A motor-driven rotary valve handles liquid at 150 °C. Its body joins the hot port block to the pump's cool front plate and the motor, and houses the rotor's drive. z = 0 is the port block's face, and the motor lies on the minus side.

- Port block: two M2.5 screws at radius 12.5, at 30° and 210°, reach 6 mm into the body. An 18 x 1 O-ring seals this joint. A syringe joined to the block's -y side pushes it toward +y with up to 108 N (13 bar on a 10.3 mm bore), along a line at z = 10.
- Inside: a coupler 16.1 mm across has its back at z = -8. Behind it come a thrust bearing and springs, 16 mm across and 9 mm long together, which push with 280 N.
- Motor: its face is at z = -20, with a 9.95 mm pilot. Two M3 screws at (13.5, 13.5) and (-13.5, -13.5) pass through motor and body into the front plate.
- Front plate: 6 mm thick, with a 30.2 mm hole and its rear face at z = -14. Room behind it is 36 mm wide.
- No more than 3 W may pass from block to plate at a difference of 100 K.
- 50 a year.

The heat limit settles the material. The tube between block and plate is 30 mm outside, 16.2 inside and 8 long, or 500 mm² of section. Phenolic laminate at 0.3 W/mK passes 0.3 x 0.0005 x 100/0.008 = 1.9 W. Aluminium would conduct some 500 times better. Laminate also mills and taps like a soft metal, though 150 °C is near its limit, so ageing needs a test.

A 30 mm spigot centres the body in the plate, and a 34 mm square flange, 6 mm thick, bears on the plate's rear. The 16.2 mm bore is 17 mm deep, which sets the springs' compressed length. The 3 mm floor behind it takes their 280 N and has a 10 mm hole for the motor's pilot.

The O-ring groove is 1.5 mm wide and 0.8 deep. The wall between groove and bore is only 0.8 mm, and 0.5 at the bore's chamfer, so it is cut with light passes. The M2.5 threads run 7.5 mm deep, and the springs load each screw with 140 N. The syringe also tips the block, with 108 x 10 = 1080 Nmm. The screw at 210° lies 16.6 mm from the rim on which the block tips, so it takes some 1080/16.6 = 65 N more, or 205 N in all. Sliding asks for more, as only friction holds the block against the 108 N. At a coefficient of 0.2 that takes 108/0.2 = 540 N beyond the springs' 280 N, so each screw must be tightened to 820/2 = 410 N. That is about 17 N/mm² of shear in the laminate's threads, which the ageing test must cover too: if they yield, the block slides until its holes meet the screws. A second pair of threads lies at 0° and 180°.

The part in CadQuery (millimetres):

```python
"""Hot valve body."""

from math import cos, radians, sin
import cadquery as cq

PITCH = {2.5: 0.45}
CORE = {2.5: 2.05}
CLEAR = {3: 3.4}
SPIGOT_D, SPIGOT_L, FLANGE_W, FLANGE_T, VALVE_BORE, VALVE_FLOOR = 30, 14, 34, 6, 16.2, 17
VALVE_L = SPIGOT_L + FLANGE_T
VALVE_EAR = 13.5
STATOR_SCREW_R = 12.5
FACE_SEAL_R = 9.65
FACE_SEAL_DEPTH = 0.8
SEAL_W = 1.5
PUMP_SCREW_TURN = 30  # of the stator screws on a pump valve
BOTH = (-1, 1)


def polar(r, angle):
    return (r * cos(radians(angle)), r * sin(radians(angle)))


VALVE_EARS = [(s * VALVE_EAR, s * VALVE_EAR) for s in BOTH]


def stator_screws(turn):
    return [polar(STATOR_SCREW_R, turn + a) for a in (0, 180)]


def valve_body():
    screws = stator_screws(0) + stator_screws(PUMP_SCREW_TURN)
    body = (
        cq.Workplane("XY", origin=(0, 0, -VALVE_L))
        .rect(FLANGE_W, FLANGE_W)
        .extrude(FLANGE_T)
        .edges("|Z")
        .fillet(3)
        .faces(">Z")
        .workplane()
        .pushPoints(VALVE_EARS)
        .hole(CLEAR[3])
        .faces(">Z")
        .workplane()
        .circle(SPIGOT_D / 2)
        .extrude(SPIGOT_L)
    )
    body = (
        body.faces(">Z")
        .workplane()
        .cboreHole(10, VALVE_BORE, VALVE_FLOOR)  # takes the motor's pilot
        .faces(">Z")
        .edges(cq.selectors.RadiusNthSelector(0))
        .chamfer(0.3)
    )
    body = (
        body.faces(">Z")
        .workplane(origin=(0, 0, 0))
        .circle(FACE_SEAL_R + SEAL_W / 2)
        .circle(FACE_SEAL_R - SEAL_W / 2)
        .cutBlind(-FACE_SEAL_DEPTH)  # O-ring 18 x 1
    )
    # Blind threads, drilled three pitches deeper.
    for d, depth in ((2.5, 7.5), (CORE[2.5], 7.5 + 3 * PITCH[2.5])):
        body = body.faces(">Z").workplane(origin=(0, 0, 0)).pushPoints(screws).hole(d, depth)
    return body


result = valve_body()
```
